At the robot's rear, staff reach the main switch, the brake release knob, the charging fuse and the charging socket through a window in the base band. The band moves when bumped, so these four need a fixed mount of their own behind it.

Datum: the chassis's underside, and a vertical plane 34 mm inside the band's rear face. The window is 152 wide and 42 high, centred 53 below the chassis. Two M5 threads in the chassis stand 68 each side of the middle, 18 ahead of the plane. A cable grommet of 20 mm comes through the chassis in the middle, 25 ahead.

The switch snaps into a 30 x 22 cut-out and has a 33 mm wide bezel. The others have M16 barrels; the knob is 24 across and the other two 20. Pulling the knob takes up to 50 N. Splashes from mopping must not find a way in through the window.

An angle of 2 mm steel, bent once, hangs under the chassis by two M5 screws and closes the straight view through the window. Its face is 164 mm wide and reaches 78 mm down, so it overlaps the window by 6 mm at each side and 4 mm below.

The angle alone does not keep all splashes out: the face stands 34 mm inside the band's rear face, so water that slants sideways by more than about 10 degrees can pass its edges. The band's designer is therefore asked for a flap of 2 mm rubber, 164 wide and 63 high, on the outside of the band. Its top 15 mm are bonded above the window, and it overlaps the window by 6 mm at each side and below. Staff lift it to reach the four parts. During charging it rests on the plug and leaves the window partly open, so the floor there is mopped only with the plug out and the flap down. The program below builds the angle alone. Until the band has its flap, splashes can still get in through the window, and that need of the brief is not met.

Pulling the knob with 50 N, 53 mm below the chassis, bends the sheet by 2.7 N m. Across the 131 mm of flange left between the holes at the screws, that is about 30 MPa, so 2 mm is enough, and it also suits the switch's catches.

All four cut-outs lie on the window's centre line. From the middle they stand at -55 for the switch, -12 for the knob, and 24 and 56 for the fuse and socket. That leaves 14 mm beside the knob for fingers. The M16 holes are 16.2 mm.

The top flange is 28 mm deep, with a 26 mm cut-out that opens at its front edge and clears the grommet's cables. The part is laser-cut, bent and zinc-plated against splashes.

CAD program (build123d, mm):

```python
"""Switch panel. The origin is on the floor under the robot's middle, with x to the robot's left and y to its rear; the chassis's underside is at z = 108, and the brief's vertical plane at y = 330."""

from build123d import *

PANEL_Y, PANEL_Z, PANEL_T, PANEL_W, PANEL_FOOT, PANEL_FLANGE = 330, 55, 2, 164, 30, 28
PANEL_SCREWS = [(s * 68, PANEL_Y - 18) for s in (1, -1)]
SWITCH_X, RELEASE_X, FUSE_X, CHARGE_X = -55, -12, 24, 56
SWITCH_CUT, PANEL_HOLE = (30, 22), 16.2  # cut-outs of a 30 x 22 rocker and of M16 panel parts
CHASSIS_Z = 108
BATTERY_GROMMET = (0, 305)
GROMMET_D = 20


def folded(path, thickness):
    """The section of a sheet folded along a middle line, with an inside radius of one thickness."""
    with BuildSketch(mode=Mode.PRIVATE) as strip:
        with BuildLine():
            FilletPolyline(*path, radius=1.5 * thickness)
        trace(line_width=thickness)
    return strip.sketch


PANEL_PATH = [(PANEL_Y - PANEL_FLANGE, CHASSIS_Z - PANEL_T / 2), (PANEL_Y - PANEL_T / 2, CHASSIS_Z - PANEL_T / 2), (PANEL_Y - PANEL_T / 2, PANEL_FOOT)]

with BuildPart() as part:
    extrude(Plane.YZ * folded(PANEL_PATH, PANEL_T), amount=PANEL_W / 2, both=True)
    with BuildSketch(Plane.XZ.offset(-PANEL_Y)):
        with Locations((SWITCH_X, PANEL_Z)):
            Rectangle(*SWITCH_CUT)
        with Locations(*[(x, PANEL_Z) for x in (RELEASE_X, FUSE_X, CHARGE_X)]):
            Circle(PANEL_HOLE / 2)
    extrude(amount=PANEL_T, mode=Mode.SUBTRACT)
    with BuildSketch(Plane.XY.offset(CHASSIS_Z)):
        for spots, d in ((PANEL_SCREWS, 5.5), ([BATTERY_GROMMET], GROMMET_D + 6)):
            with Locations(*spots):
                Circle(d / 2)
    extrude(amount=-PANEL_T, mode=Mode.SUBTRACT)

result = part.part
```
